On a fast shaft in a robot's wrist, a wave generator must be kept from sliding towards the bearing beside it. A separate ring fills the space between them.

Measured from the bearing's face:
- Shaft: 8 mm diameter, turning with the ring at 4,500 rpm.
- Bearing at 0: 8 × 16 × 5 mm; its inner ring is about 10.6 mm outside and turns with the shaft, while the outer ring does not.
- Wave generator at +3 mm: bore 12 mm, turning with the shaft, which thickens there to a 12 mm seat; a shoulder of the shaft at +9.5 mm stops the generator on its far side.
- Free diameter round the ring: 24 mm.
- Axial push about 90 N, either way.
- Grease, 5 to 45 °C.
- 250 a year.

The two neighbours want different diameters. The generator's bore is 12 mm, so the ring must reach beyond that to hold it; 15 mm gives a shoulder 1.2 mm wide inside its chamfer. The same diameter at the bearing would rub on the outer ring, so that end steps down to 10.4 mm over 0.5 mm and touches only the inner ring.

The length is the 3 mm between them. The bore is 8.1 mm, which lets the ring slide over the bearing's journal. At the narrow end, 90 N on about 33 mm² is under 3 MPa, so plain C45 needs no hardening. All of it is turned from bar, with small chamfers at the wide end.

CAD program (build123d, mm):

```python
"""Generator spacer. Z is measured from the wrist's middle plane: the bearing's face lies at Z = 37, and the wave generator at Z = 40."""

import math
from types import SimpleNamespace as Sizes
from build123d import *

LEAD_IN = 0.5
BEARINGS = {"686": (6, 13, 5), "688": (8, 16, 5), "688A": (8, 16, 4), "698": (8, 19, 6), "6801": (12, 21, 5), "63801": (12, 21, 7), "6807": (35, 47, 7), "6905": (25, 42, 9),
            "71904": (20, 37, 9), "K08008": (80, 96, 8)}  # 71904 has angular contact, K08008 four-point contact; all that border on dry rooms have two contact seals
EIGHTHS = [22.5 + 45 * k for k in range(8)]
GEAR_FLOOR = 48
WAVE_5 = Sizes(name="flat strain wave reducer set 25, 50:1", size=25, ratio=50, d=85, ring=10, circle=75, cup=62, foot=31, top=GEAR_FLOOR, generator=(40, 46.5), boss=2.5, pilot=24, boss_circle=32, screw=4,
               grams=(130, 40, 70), ring_angles=EIGHTHS, sunk=3.2, spigot=None, angles=(0, 30, 60, 90, 120, 240, 270, 300, 330))  # nine of its twelve holes
WAVE_BEARING = (32, 37)


def polar(radius, angle, u=0, v=0):
    return u + radius * math.cos(math.radians(angle)), v + radius * math.sin(math.radians(angle))


def band(circles):
    """The outline that wraps circles (u, v, radius) anticlockwise; a negative radius rounds an inside corner."""
    pairs = list(zip(circles, [*circles[1:], circles[0]]))
    normals = [math.degrees(math.atan2(b[1] - a[1], b[0] - a[0]) - math.acos((a[2] - b[2]) / math.dist(a[:2], b[:2]))) for a, b in pairs]
    edges = []
    for k, ((u, v, r), b) in enumerate(pairs):
        start, end = normals[k - 1], normals[k]
        turn = (end - start) % 360 if r > 0 else -((start - end) % 360)
        edges.append(Edge.make_three_point_arc(*(polar(r, start + turn * f, u, v) for f in (0, 0.5, 1))))
        edges.append(Edge.make_line(polar(r, end, u, v), polar(b[2], end, *b[:2])))
    return Wire(edges)


def patch(circles, on=Plane.XY):
    return on * Face(band(circles))


def polygon(points, on=Plane.XY):
    return on * Face(Wire.make_polygon(points))


def level(z):
    return Plane.XY.offset(z)


def broken(points):
    """The corners of a half section (radius, z); a third number chamfers that corner."""
    out = []
    for a, b, c in zip([points[-1], *points], points, [*points[1:], points[0]]):
        out += [tuple(p + (q - p) * b[2] / math.dist(b[:2], n[:2]) for p, q in zip(b[:2], n[:2])) for n in (a, c)] if len(b) > 2 else [b]
    return out


def half_section(points):
    return polygon(broken(points), Plane.XZ)


def spun(points, at=Location()):
    """A half section turned about the Z axis of a place."""
    return at * Solid.revolve(half_section(points), 360, Axis.Z)


def rod(d, start, end, at=Location()):
    return at * Solid.make_cylinder(d / 2, abs(end - start), level(min(start, end)))


def cut(*solids):
    add(list(solids), mode=Mode.SUBTRACT, clean=False)


def along(axis, at=(0, 0, 0), x=None):
    """A place whose Z lies along axis."""
    return Location(Plane(at, x_dir=x or ((0, 1, 0) if abs(axis[0]) > 0.9 else (1, 0, 0)), z_dir=axis))


def pilot_hole(h):
    """Diameter and full depth of the drill that goes first."""
    if h.kind in ("drill", "spot face"):
        return h.d, h.depth
    d, more = (round(h.d - h.pitch + 0.01, 1), 2 * h.pitch) if h.kind == "tap" else (round(h.d - 0.2, 1), 1)
    return d, h.depth + (0 if h.through else more)


def drill(groups):
    """Cuts the holes from the piece that is being built."""
    tools = []
    for h in groups:
        d, depth = pilot_hole(h)
        mouth = [(h.d / 2, 0)]
        if h.counterbore:
            mouth = [(h.counterbore[0] / 2, -h.above), (h.counterbore[0] / 2, h.counterbore[1]), (h.d / 2, h.counterbore[1])]
        if h.countersink:
            mouth = [(h.countersink / 2, 0), (h.d / 2, (h.countersink - h.d) / 2)]
        tip = [(0, h.depth)] if h.through else [*([(d / 2, h.depth), (d / 2, depth)] if depth > h.depth else []), (0, depth + d / 2 / math.tan(math.radians(70)))]
        tool = spun([(0, mouth[0][1]), *mouth, (h.d / 2, h.depth), *tip])
        tools += [along(h.into, p) * tool for p in h.points]
    cut(*tools)


def mill(pockets):
    """Cuts the pockets from the piece that is being built."""
    tools = []
    for p in pockets:
        if isinstance(p.outline, list):
            tool = Solid.extrude(patch(p.outline), (0, 0, p.high))
            tools.append(p.at * (tool - rod(p.island, -1, p.high + 1) if p.island else tool))
        else:
            r, hub = p.outline / 2, p.island / 2
            wall = [(r, p.lead - LEAD_IN), (r + LEAD_IN, p.lead), (r + LEAD_IN, p.high)] if p.lead and not hub else [(r, p.high)]
            boss = [(hub - LEAD_IN, p.high), (hub - LEAD_IN, p.lead), (hub, p.lead - LEAD_IN)] if p.lead and hub else [(hub, p.high)]
            tools.append(spun([(hub, 0), (r, 0), *wall, *boss], p.at))
    cut(*tools)


def generator_spacer_section():
    """It keeps the wave generator against its shoulder, and bears on the bearing's inner ring only."""
    bore, start, end = (BEARINGS["688"][0] + 0.1) / 2, WAVE_BEARING[1], WAVE_5.generator[0]
    return [(bore, start), (5.2, start), (5.2, start + 0.5), (7.5, start + 0.5), (7.5, end, 0.3), (bore, end, 0.3)]


section = generator_spacer_section()
cross_holes = ()
flats = ()

with BuildPart() as piece:
    revolve(half_section(section), Axis.Z)
    if flats:
        mill(flats)
    if cross_holes:
        drill(cross_holes)

result = piece.part
```
